Please design the long beam that forms one side of a cargo drone's frame. Two face each other, 330 mm apart over their outer faces, and decks lie flat above and below, 69.85 mm apart.

Datum: the middle of the outer face, x lengthwise. Seven cross members butt against the inside at x = 20, ±162, ±393 and ±494, each held by two M5 screws at heights ±12. Arm roots bolt to the outside at x = ±443, with four M5 each at ±17 lengthwise and ±25 in height; a 25 mm cable hole passes at their centre. Battery brackets take M5 at x = ±128, ±260 and ±380, heights ±24. Struts: M5 at x = ±88, heights ±17, with four M4 threads round each for its foot, at ±15 lengthwise and ±22 in height. Each arm's cable gland takes two M4 threads, 17 mm to either side of the cable hole's centre. Deck and skin are held by M4 screws 13 mm inward of the outer face, at x = -368, -292, -230, -100, -35, 45, 100, 225, 290 and 350. On the same line the end decks and cover cleats take M3 threads at x = ±471 and ±485, and an 8 mm dowel at x = ±420 joins each flange to its deck, to pass on the arms' moments. A post's M5 stud goes through the flange at x = 20, 12 mm inward.

Each arm lifts up to 560 N, 978 mm out from the beam. Outdoor use, 300 a year.

The beam needs an upright face for the arms and brackets, and level faces for the decks. A channel gives all three in one stock section: 69.85 x 25.4 x 3 mm in 6061-T6, sawn to 1,000 mm, drilled and tapped in a jig, then anodised. Only the four dowel holes, which the model shows finished, wait for assembly: once the decks' screws are tight, they are drilled and reamed to 7.98 mm through deck and flange together, and the dowels are pressed in wet with sealant. A closed tube would be stiffer in twist, but no key would reach the screws inside it.

The open side faces inward. Cross members enter between the flanges and are screwed through the web from outside, while the arm and bracket screws go in from inside. The 25.4 mm flanges leave room for the row of M4 threads, 13 mm from the outer face. In 3 mm of wall an M4 thread has about four turns, enough for the many light screws that hold deck and skin, so no nuts are needed there. The 1,000 mm length carries the beam 6 mm past the middle of the outermost members.

The model, in FreeCAD:

```python
"""Side beam. Lies on its web, with the flanges up."""

import FreeCAD as App
import Part
from FreeCAD import Vector

BEAM_H, BEAM_W, BEAM_T = 69.85, 25.4, 3  # stock channel, open to the inside
BEAM_X, BEAM_Y = 500, 165  # half length; outer face
HALF_H = BEAM_H / 2
MEMBER_X = 162
ROOT_MEMBER_X = 393
MEMBER_SCREW_Z = 12
END_MEMBER_T = 12
END_MEMBER_X = BEAM_X - END_MEMBER_T / 2
DOWEL_D = 8
DOWEL_PRESS = 0.02
BEAM_DOWEL = (420, 152)
CARGO_X = 20
SKIN_SCREW_X = (-368, -292, -230, -100, -35, 45, 100, 225, 290, 350)
SKIN_SCREW_Y = 152
CABLE_HOLE = 25
GLAND_SCREW = 17
BRACKET_WEB_X, BRACKET_WEB_Z = (128, 260, 380), 24
STRUT_X = 88
STRUT_SCREW_Z = 17
STRUT_FOOT_SCREWS = [(x, z) for x in (-15, 15) for z in (-22, 22)]
SIDE_ROOT_X = 443
ROOT_WEB_SCREWS = [(x, z) for x in (-17, 17) for z in (-25, 25)]
MID_POST_Y = 153
CLEAT_X = 478
CLEAT_Y = 152
CLEAT_FOOT_X = (-7, 7)
CLEAR = {3: 3.4, 4: 4.5, 5: 5.5, 6: 6.6, 8: 9}
UP = Vector(0, 0, 1)


def drill(d, depth, places, way=UP):
    """Cutters that start at the places and run into the material along way."""
    return [Part.makeCylinder(d / 2, depth, Vector(*p), way) for p in places]


def both(values):
    return [sign * v for v in values for sign in (-1, 1)]


MEMBER_SCREWS = [(x, z) for x in (CARGO_X, *both([MEMBER_X, ROOT_MEMBER_X, END_MEMBER_X])) for z in both([MEMBER_SCREW_Z])]

beam = Part.makeBox(2 * BEAM_X, BEAM_H, BEAM_W, Vector(-BEAM_X, -HALF_H, 0))
beam = beam.cut(Part.makeBox(2 * BEAM_X, BEAM_H - 2 * BEAM_T, BEAM_W, Vector(-BEAM_X, BEAM_T - HALF_H, BEAM_T)))

web = MEMBER_SCREWS + [(x, y) for x in both(BRACKET_WEB_X) for y in both([BRACKET_WEB_Z])]
web += [(x, y) for x in both([STRUT_X]) for y in both([STRUT_SCREW_Z])]
web += [(x, y) for dx, y in ROOT_WEB_SCREWS for x in both([SIDE_ROOT_X + dx])]
holes = drill(CLEAR[5], BEAM_T, [(x, y, 0) for x, y in web])
holes += drill(CABLE_HOLE, BEAM_T, [(x, 0, 0) for x in both([SIDE_ROOT_X])])
small = [(x, 0) for dx in both([GLAND_SCREW]) for x in both([SIDE_ROOT_X + dx])] + [(x, y) for dx, y in STRUT_FOOT_SCREWS for x in both([STRUT_X + dx])]
holes += drill(4, BEAM_T, [(x, y, 0) for x, y in small])
for side in (-1, 1):
    inward = Vector(0, -side, 0)
    holes += drill(CLEAR[5], BEAM_T, [(CARGO_X, side * HALF_H, BEAM_Y - MID_POST_Y)], inward)
    holes += drill(DOWEL_D - DOWEL_PRESS, BEAM_T, [(x, side * HALF_H, BEAM_Y - BEAM_DOWEL[1]) for x in both(BEAM_DOWEL[:1])], inward)
    holes += drill(4, BEAM_T, [(x, side * HALF_H, BEAM_Y - SKIN_SCREW_Y) for x in SKIN_SCREW_X], inward)
    holes += drill(3, BEAM_T, [(x, side * HALF_H, BEAM_Y - CLEAT_Y) for x in both([CLEAT_X + dx for dx in CLEAT_FOOT_X])], inward)

result = beam.cut(holes)
Part.show(result)
```
